An air cylinder stands on this cap, which closes its blind end and bolts to the customer's machine. Measure from the barrel's end face, z = 0, outward; the machine's face is z = 12.25.

1. The barrel has a 20 mm bore and a 36 mm square slotted outline. An O-ring 20.5 x 1 seals on its end at up to 15 bar.
2. Two M7 screws, heads 10 x 6 mm, at (11, 11) and (-11, -11), must not stand proud.
3. The customer's M5 screws enter 10 to 15 mm at (-11, 11) and (11, -11), where the barrel has open passages 6.2 mm wide. A 6 mm centring pin enters at the axis, up to 4 mm.
4. A bumper 16.6 x 3 mm, with an 18.2 x 0.7 mm bead and four 1.8 mm pips 1.2 mm long on 7.6 mm radius, meets the piston at z = -1.15. It takes 1,250 N and gives up to 1.35 mm. Four air ways 2.5 mm wide, midway between the pips, part its pads.
5. A screw head 8.5 mm wide leads the piston by 5 mm.
6. M5 port at z = 4.25, toward -y.

Make 1,500 yearly.

The piston's screw head decides the inside. It reaches z = -1.15 + 5 + 1.35 = 5.2 mm with the bumper fully squeezed, so a 10 mm pocket goes to 5.8 mm. The 4 mm centring recess comes from the other side and leaves 2.45 mm of metal between them.

The blank is a slice of extruded 6061-T6 with the barrel's outline. Spigot, bumper seat and pocket are turned in one chucking; the rest is milled, drilled and tapped, then anodised.

The bumper's floor at z = 1.85 puts its face at -1.15. An undercut of 18.3 mm holds the bead, and four holes clock the pips. A 1.5 mm riser brings air from the port to this floor, under one of the bumper's air ways.

The customer's two M5 threads start under 7.5 mm counterbores 4.5 mm deep and run right through, so a long screw passes into the barrel instead of bottoming. The seats for the M7 heads are 6.2 mm deep.

The model, in CadQuery:

```python
"""Rear cap. The barrel's end face lies on z = 0, the machine's face on top."""

import math
import cadquery as cq

STROKE = 90
SIDE = 36
CORNER_R = 5
BODY_L = 38 + STROKE
CAP_T = 12.25
BARREL_L = BODY_L - 2 * CAP_T
EDGE = 0.3  # chamfer of lead-ins
BREAK = 0.2  # chamfer of outlines, hole mouths and thin lands
DRILL_POINT = 140
M5 = (5, 0.8, 4.2, 5.5)
M7_FINE = (7, 0.75, 6.25, 7.4)
SLOT_MOUTH = 6
SLOT_W = 7.2
SLOT_DEPTH = 6
SLOT_LIP = 1.8
SLOT_R = 0.5
MOUNT_PITCH = 22
MOUNT_CBORE_D, MOUNT_CBORE_DEPTH = 7.5, 4.5
CENTRING_D, CENTRING_DEPTH = 6, 4  # in the rear face
FALLING = [(-MOUNT_PITCH / 2, MOUNT_PITCH / 2), (MOUNT_PITCH / 2, -MOUNT_PITCH / 2)]  # the customer's M5 screws
RISING = [(-x, y) for x, y in FALLING]  # the M7 cap screws
SCREW_SEAT_D, SCREW_SEAT_DEPTH = 10.5, 6.2
GLAND_DEPTH = 0.75
CAP_GLAND_D, CAP_GLAND_BORE = 22.6, 20.1  # in the joint face; the ring seals on the barrel's end
LAND, FRONT_LAND = 0.8, 1
SEAL_GROOVE_W = 2.5
RING_W = 4
RING_PLAY = 0.1
FLANGE_T = 1.2  # flange at the piston's back, which lands on the bumper
RIM_L = RING_W + LAND + SEAL_GROOVE_W + FRONT_LAND
SPIGOT_D, FRONT_SPIGOT_L, REAR_SPIGOT_L = 19.95, 1.4, 1.1
BUMPER_SEAT_D = 17.6  # leaves the pads room to bulge
UNDERCUT_D, UNDERCUT_W = 18.3, 0.8  # at the seat's floor
BUMPER_T = 3
PIP_R = 7.6
PIP_HOLE_D, PIP_HOLE_DEPTH = 2, 1.5
PADS = 4
PIP_AT = [(PIP_R * math.cos(math.tau * (k + 0.5) / PADS), PIP_R * math.sin(math.tau * (k + 0.5) / PADS)) for k in range(PADS)]
BUMPER_TRAVEL = (BARREL_L - STROKE - RIM_L - FRONT_SPIGOT_L - REAR_SPIGOT_L) / 2  # what each bumper can give beyond the stroke
REAR_FLOOR = BUMPER_T - BUMPER_TRAVEL - REAR_SPIGOT_L + RING_PLAY + FLANGE_T
HEAD_POCKET_D, HEAD_POCKET_FLOOR = 10, 5.8  # in the rear cap, for the piston screw
PORT_FROM_END = 8
PORT_Z = CAP_T - PORT_FROM_END
PORT_TAP_DEPTH, PORT_DRILL_DEPTH = 6, 7.5
FEED_D, FEED_DEPTH = 2, 10.8
RISER_D, RISER_R = 1.5, 7.3


def point_length(d):
    """Length of a drill's point."""
    return d / 2 / math.tan(math.radians(DRILL_POINT / 2))


def stepped_hole(*steps, mouth=BREAK, pointed=False):
    """What a hole of (diameter, depth) steps takes out below z = 0, with a chamfered mouth and, if pointed, the drill's cone."""
    points, top = [(0, 0)], 0
    if mouth:
        points, top = [(0, 0), (steps[0][0] / 2 + mouth, 0)], mouth
    for d, depth in steps:
        points += [(d / 2, -top), (d / 2, -depth)]
        top = depth
    points.append((0, -top - (point_length(steps[-1][0]) if pointed else 0)))
    return cq.Workplane("XZ").polyline(points).close().revolve(360, (0, 0, 0), (0, 1, 0))


def upward(hole):
    """The hole turned over, to be drilled from below."""
    return hole.rotate((0, 0, 0), (1, 0, 0), 180)


def profile_slice(length):
    """A length of the profile, a rounded square with three switch slots and a plain port side, with both outlines chamfered."""
    under_lip = SLOT_LIP + (SLOT_W - SLOT_MOUTH) / 2
    flank = [(1, SLOT_MOUTH / 2), (-SLOT_LIP, SLOT_MOUTH / 2), (-under_lip, SLOT_W / 2), (-SLOT_DEPTH, SLOT_W / 2)]
    slot = (
        cq.Workplane("XY", origin=(SIDE / 2, 0, 0))
        .polyline(flank + [(x, -y) for x, y in reversed(flank)])
        .close()
        .extrude(length)
    )
    piece = cq.Workplane("XY").rect(SIDE, SIDE).extrude(length)
    for angle in (0, 90, 180):
        piece = piece.cut(slot.rotate((0, 0, 0), (0, 0, 1), angle))
    return (
        piece.edges("|Z")
        .filter(lambda e: min(abs(e.Center().x), abs(e.Center().y)) < SLOT_W)
        .fillet(SLOT_R)
        .edges("|Z")
        .filter(lambda e: min(abs(e.Center().x), abs(e.Center().y)) > SLOT_W)
        .fillet(CORNER_R)
        .faces("<Z or >Z")
        .edges()
        .chamfer(BREAK)
    )


# spigot, and the O-ring's groove round it
spigot = cq.Workplane("XY").circle(SPIGOT_D / 2).extrude(-REAR_SPIGOT_L).faces("<Z").edges().chamfer(BREAK)
gland = cq.Workplane("XY").circle(CAP_GLAND_D / 2).circle(CAP_GLAND_BORE / 2).extrude(GLAND_DEPTH)
rear = profile_slice(CAP_T).union(spigot).cut(gland)

# the bumper's seat
seat = stepped_hole((BUMPER_SEAT_D, REAR_SPIGOT_L + REAR_FLOOR), mouth=EDGE)
rear = rear.cut(upward(seat).translate((0, 0, -REAR_SPIGOT_L)))
rear = rear.cut(cq.Workplane("XY", origin=(0, 0, REAR_FLOOR)).circle(UNDERCUT_D / 2).extrude(-UNDERCUT_W))
pip_hole = upward(stepped_hole((PIP_HOLE_D, PIP_HOLE_DEPTH), mouth=0, pointed=True))
for x, y in PIP_AT:
    rear = rear.cut(pip_hole.translate((x, y, REAR_FLOOR)))

# port, feed drilling and the riser into the chamber
port = stepped_hole((M5[0], PORT_TAP_DEPTH), (M5[2], PORT_DRILL_DEPTH), pointed=True)
feed = stepped_hole((FEED_D, FEED_DEPTH), mouth=0, pointed=True)
for hole in (port, feed):
    rear = rear.cut(hole.rotate((0, 0, 0), (1, 0, 0), 90).translate((0, -SIDE / 2, PORT_Z)))
riser = stepped_hole((RISER_D, PORT_Z), mouth=0, pointed=True)
rear = rear.cut(upward(riser).translate((0, -RISER_R, 0)))

# seats of the cap screws
screw_seat = stepped_hole((SCREW_SEAT_D, SCREW_SEAT_DEPTH), (M7_FINE[3], CAP_T))
for x, y in RISING:
    rear = rear.cut(screw_seat.translate((x, y, CAP_T)))

rear = rear.cut(cq.Workplane("XY").circle(HEAD_POCKET_D / 2).extrude(HEAD_POCKET_FLOOR))
rear = rear.cut(stepped_hole((CENTRING_D, CENTRING_DEPTH)).translate((0, 0, CAP_T)))

# mounting threads; a screw's tip runs on into the barrel's oblong passage
mount = stepped_hole((MOUNT_CBORE_D, MOUNT_CBORE_DEPTH), (M5[0], CAP_T))
for x, y in FALLING:
    rear = rear.cut(mount.translate((x, y, CAP_T)))

result = rear
```
